- The plate closes the outer side of a rubber track's wheel set on a small tiller, and holds the outer ends of its axles.
- Datum: idler axle at mid travel; Y to the rear, Z up.
- Idler axle: M8 end bolt, moves 12.5 mm each way along Y to tension the track.
- Roller axles: M8 end bolts at (152.5, -30) and (236.5, -30).
- Tension block: M8 thread at (110.5, 0), 16 mm long in Y. An M10 screw on the line Z = 0 pushes the idler forward from the block's front face, and a spanner must reach it from outside. The screw's head lies at Y 74.5 to 80.9 at mid travel, and moves with the idler.
- Room: the track's inner faces run at Z = -65 and +65, and round the idler at radius 65.
- Load: a peak belt pull of 880 N in each run puts 1,760 N on the block, half of it on this plate. One roller may carry the whole machine, 1,030 N.
- Mud and stones. Yearly need: 600.

All the interfaces lie in one plane, so a flat laser-cut plate does the job. I take 5 mm S235. The block's 880 N on an M8 bolt is 880 / (8 × 5) = 22 MPa of bearing pressure.

The plate reaches from 32 mm ahead of the idler axle to 22 mm behind the rear roller. It spans Z -48 to +24, well inside the track's two runs. Its rear top edge slopes down from the block to the rollers, where there is nothing higher to hold.

A slot 9 mm wide with 25 mm between its end centres gives the idler its travel. Three 9 mm holes take the rollers and the block.

A notch 40 mm wide, open at the top, lets the spanner in just ahead of the block. It goes down to Z -12, below the screw's head, and leaves 36 mm of plate under it. Outer corners have 14 mm radii, and the piece is tumbled before coating.

CAD program (CadQuery, mm):

```python
"""Outer plate, in side view: x to the rear, y up, with the idler axle at (-186.5, 80) at mid travel."""

import cadquery as cq

CLEAR = {3: 3.4, 4: 4.5, 5: 5.5, 6: 6.6, 8: 9, 10: 11}  # clearance holes
TRACK_R = 80
TRACK_PITCH = 33
TRACK_LUGS = 34
TEETH = 13
WHEEL_R = 65
WHEELBASE = (TRACK_LUGS - TEETH) * TRACK_PITCH / 2
SPROCKET_Y, AXLE_Z = 160, TRACK_R
IDLER_Y = SPROCKET_Y - WHEELBASE
ROLLER_R, ROLLER_Y = 35, (-34, 50)
ROLLER_Z = AXLE_Z - WHEEL_R + ROLLER_R
PLATE_T = 5
PLATE_Z = (32, 104)
PLATE_NOSE, TENSION_TRAVEL = IDLER_Y - 32, 25
BLOCK = (16, 24)
BLOCK_Y = -76
SPANNER_NOTCH = (40, 68)


end = ROLLER_Y[1] + 22
notch_end = BLOCK_Y - BLOCK[0] / 2 - 1

# a spanner reaches the tension screw here
notch = (
    cq.Workplane("XY")
    .box(SPANNER_NOTCH[0], PLATE_Z[1], PLATE_T, centered=False)
    .edges("|Z")
    .fillet(5)
    .translate((notch_end - SPANNER_NOTCH[0], SPANNER_NOTCH[1], 0))
)

plate = (
    cq.Workplane("XY")
    .polyline(
        [
            (PLATE_NOSE, AXLE_Z - 24),
            (PLATE_NOSE + 60, PLATE_Z[0]),
            (end, PLATE_Z[0]),
            (end, ROLLER_Z + 22),
            (BLOCK_Y, PLATE_Z[1]),
            (PLATE_NOSE, PLATE_Z[1]),
        ]
    )
    .close()
    .extrude(PLATE_T)
    .edges("|Z")
    .fillet(14)
    .cut(notch)
    .edges("|Z")
    .edges(
        cq.selectors.BoxSelector(
            (notch_end - SPANNER_NOTCH[0] - 1, PLATE_Z[1] - 1, 0),
            (notch_end + 1, PLATE_Z[1] + 1, PLATE_T),
        )
    )
    .fillet(4)
)

plate = (
    plate.faces(">Z")
    .workplane(origin=(0, 0, PLATE_T))
    .pushPoints([(BLOCK_Y, AXLE_Z)] + [(y, ROLLER_Z) for y in ROLLER_Y])
    .hole(CLEAR[8])
    .faces(">Z")
    .workplane(origin=(0, 0, PLATE_T))
    .center(IDLER_Y, AXLE_Z)
    .slot2D(TENSION_TRAVEL + CLEAR[8], CLEAR[8])
    .cutThruAll()
)

result = plate
```
